Design the pinion that steers a tow cart's drive unit, 250 a year. It sits on the 12 mm shaft of a worm gearmotor, which points down, and turns a large gear of 100 teeth, module 2, 20° pressure angle, with its axis 120 mm away. That gear's teeth are 14 mm wide. Measured up from their lower edge, the shaft's end is at 0 and the motor's mounting plate at 38. The pinion has to pass through a 50 mm hole when the motor is fitted. Peak torque is 8 N m in both directions, with frequent reversals, in an open greased mesh. The shaft is drilled across for a 4 mm spring pin, 21 mm up.

The centre distance fixes the tooth count: 2 × 120 / 2 − 100 = 20 teeth. That makes the pinion 44 mm over the tips, 3 mm clear all round in the hole.

The teeth are 16 mm wide, 1 mm over the large gear at each side, so small height errors don't narrow the contact. At 8 N m they carry 8 / 0.020 = 400 N, or about 45 MPa at the root. Plain C45 takes that without hardening, so the blank is turned, drilled, hobbed and blackened.

Above the teeth is a hub, 28 mm across and 12 high, with the 4 mm cross hole at mid-height. The pin locks the pinion both ways without the play a key would bring to the reversals. The hub ends 11 mm below the mounting plate.

CAD program (CadQuery, mm):

```python
"""Steering pinion. z = 0 is the lower face of its teeth, 1 mm below the shaft's end."""

import math
import cadquery as cq

LEAD_IN = 0.5
STEER_MODULE = 2
PINION_TEETH = 20
BACKLASH = 0.1
PINION_FACE = 16
PINION_HUB = (28, 12)
PINION_BORE = 12
PINION_PIN_D = 4


def polar(radius, angle):
    return radius * math.cos(math.radians(angle)), radius * math.sin(math.radians(angle))


def teeth(module, count):
    """Outline of a 20 degree involute spur gear with a tooth on +X."""
    pitch, angle = module * count / 2, math.radians(20)
    base, tip, root = pitch * math.cos(angle), pitch + module, pitch - 1.25 * module
    involute = lambda a: math.tan(a) - a
    half = lambda r: math.degrees((math.pi * module - 2 * BACKLASH) / (4 * pitch) + involute(angle) - involute(math.acos(min(base / r, 1))))
    start = max(base, root + 0.35 * module)
    middle = (start + tip) / 2
    foot = half(start) + math.degrees(0.2 * module / root)
    outline = cq.Workplane("XY").moveTo(*polar(root, -foot))
    for k in range(count):
        turn = 360 * k / count
        outline = (
            outline.lineTo(*polar(start, turn - half(start)))
            .threePointArc(polar(middle, turn - half(middle)), polar(tip, turn - half(tip)))
            .threePointArc(polar(tip, turn), polar(tip, turn + half(tip)))
            .threePointArc(polar(middle, turn + half(middle)), polar(start, turn + half(start)))
            .lineTo(*polar(root, turn + foot))
            .threePointArc(polar(root, turn + 180 / count), polar(root, turn + 360 / count - foot))
        )
    return outline.close()


module = STEER_MODULE
count = PINION_TEETH
face = PINION_FACE
hub = PINION_HUB
bore = PINION_BORE
pin_d = PINION_PIN_D

# Toothed blank with its hub
part = (
    teeth(module, count)
    .extrude(face)
    .faces(">Z")
    .workplane()
    .circle(hub[0] / 2)
    .extrude(hub[1])
    .faces(">Z")
    .edges()
    .chamfer(LEAD_IN)
)

# A through bore with a lead-in at each end
reach = bore / 2 + LEAD_IN
part = (
    part.faces(">Z")
    .workplane()
    .hole(bore)
    .edges("%CIRCLE")
    .edges(cq.selectors.BoxSelector((-reach, -reach, -1), (reach, reach, face + hub[1] + 1), boundingbox=True))
    .chamfer(LEAD_IN)
)

# For a spring pin, along X
pin_hole = (
    cq.Workplane("YZ")
    .center(0, face + hub[1] / 2)
    .circle(pin_d / 2)
    .extrude(hub[0], both=True)
)

result = part.cut(pin_hole)
```
